This axle drives two wheels of a trolley that runs on pipes and on concrete. Distances are from its middle, along the axle.
- Bearings with 25 mm bores and grub screws, centred at ±226, slid on from the ends.
- Wheels with 20 mm bores from ±260 to ±325, each driven by a 6 x 6 x 32 key centred at ±290 and clamped by a 5 mm washer and an M10 x 30 bolt.
- A chain sprocket with a 25 mm bore and an 8 x 7 x 20 key, centred at -159.6.
- Torque 17 N m at peak, possibly all through one wheel.
- Wheel load up to 2.0 kN, acting at ±317 on concrete.
- Damp greenhouse air; 200 a year.

The bearings fix 25 mm and the wheels 20 mm, which leaves a shoulder at ±260 for each wheel to be clamped against. That shoulder is the weakest place: 2,010 N x 57 mm / 785 mm³ = 146 MPa, reversed at every turn. A sharp inner corner would about double this to 290 MPa, and C45 endures only some 230 MPa: rolling on concrete at full wheel load, such an axle would in time crack there. So the corner has a 0.4 mm radius, which the 0.5 mm chamfer in the wheel's bore clears, and the bar is 42CrMo4, quenched and tempered to at least 1,000 MPa. The rounded corner still about doubles the stress, but that steel endures some 320 MPa. Bright bar is already close to 25 mm, so only the ends are turned.

The axle is 638 mm long and stops 6 mm inside each wheel's outer face, so the washer presses on the wheel and not on the axle. The M10 threads are 25 mm deep, and the bolt engages 19 of them.

At 17 N m a wheel key carries 1,700 N on 2.5 x 26 mm of flank, or 26 MPa. All three keyseats lie on one side, so they are milled in one clamping. Zinc plating protects the bare middle. At 1,000 MPa and more, hydrogen from the plating bath can crack the steel under load, so the axle must be baked at about 200 °C within four hours of plating.

The model, in build123d:

```python
"""Drive axle."""

from build123d import *

SIDES = (-1, 1)  # near, far
CUT = Mode.SUBTRACT
AXLE_D = 25
SEAT_D = 20
WHEEL_W = 65
WHEEL_Y = 325
AXLE_END, AXLE_SHOULDER, AXLE_TAP = WHEEL_Y - 6, WHEEL_Y - WHEEL_W, (10, 25)
CORNER_R = 0.4  # inside each shoulder, against fatigue; clears the 0.5 chamfer in the wheel's bore
WHEEL_KEY = (6, 6, 32, 3.5)
AXLE_KEY = (8, 7, 20, 4)
WHEEL_KEY_Y = 290
CHAIN_Y = -170
SPROCKET_T = 7.2
SPROCKET_L = 28
SPROCKET_MID = CHAIN_Y + (SPROCKET_L - SPROCKET_T) / 2


def outline(corners, r=0, plane=Plane.XY):
    """A polygon, given counter-clockwise, with all corners rounded."""
    with BuildSketch(plane) as sketch:
        Polygon(*corners, align=None)
        if r:
            fillet(sketch.vertices(), r)
    return sketch.sketch


def slots(length, width, spots, plane=Plane.XY, turn=0):
    with BuildSketch(plane) as sketch:
        with Locations(*spots):
            SlotOverall(length, width, rotation=turn)
    return sketch.sketch


def half_section(corners):
    """Radius and height of a round piece, from its axis back to its axis."""
    return outline(corners, plane=Plane.XZ)


def stepped_shaft(d, seat, shoulder, end, tap=None):
    """Along Z, with a seat and a chamfer at each end."""
    half = [(d / 2, shoulder - 0.5), (d / 2 - 0.5, shoulder), (seat / 2, shoulder)] if d - seat > 1 else [(d / 2, shoulder), (seat / 2, shoulder)]
    half += [(seat / 2, end - 1), (seat / 2 - 1, end), (0, end)]
    with BuildPart() as shaft:
        revolve(half_section([(r, -z) for r, z in half[::-1]] + half), Axis.Z)
        for s in SIDES if tap else ():
            revolve(tapped_end(s * end, -s, *tap), Axis.Z, mode=CUT)
    return shaft.part


def tapped_end(z, way, d, depth):
    """A blind tapped hole with its drilled run-out."""
    core = {8: 6.8, 10: 8.5}[d] / 2
    return half_section([(r, z + way * h) for r, h in [(0, 0), (d / 2, 0), (d / 2, depth), (core, depth), (core, depth + 5), (0, depth + 5 + 0.6 * core)]])


def keyseat(key, d, z):
    return slots(key[2], key[0], [(0, z)], Plane.YZ.offset(d / 2 - key[3]), 90)


def make_idle_axle():
    with BuildPart() as axle:
        add(stepped_shaft(AXLE_D, SEAT_D, AXLE_SHOULDER, AXLE_END, AXLE_TAP))
        for s in SIDES:
            fillet(axle.edges().filter_by(GeomType.CIRCLE).sort_by_distance((SEAT_D / 2, 0, s * AXLE_SHOULDER))[0], CORNER_R)
            extrude(keyseat(WHEEL_KEY, SEAT_D, s * WHEEL_KEY_Y), amount=10, mode=CUT)
    return axle.part


with BuildPart() as axle:
    add(make_idle_axle())
    extrude(keyseat(AXLE_KEY, AXLE_D, SPROCKET_MID), amount=10, mode=CUT)

result = axle.part
```
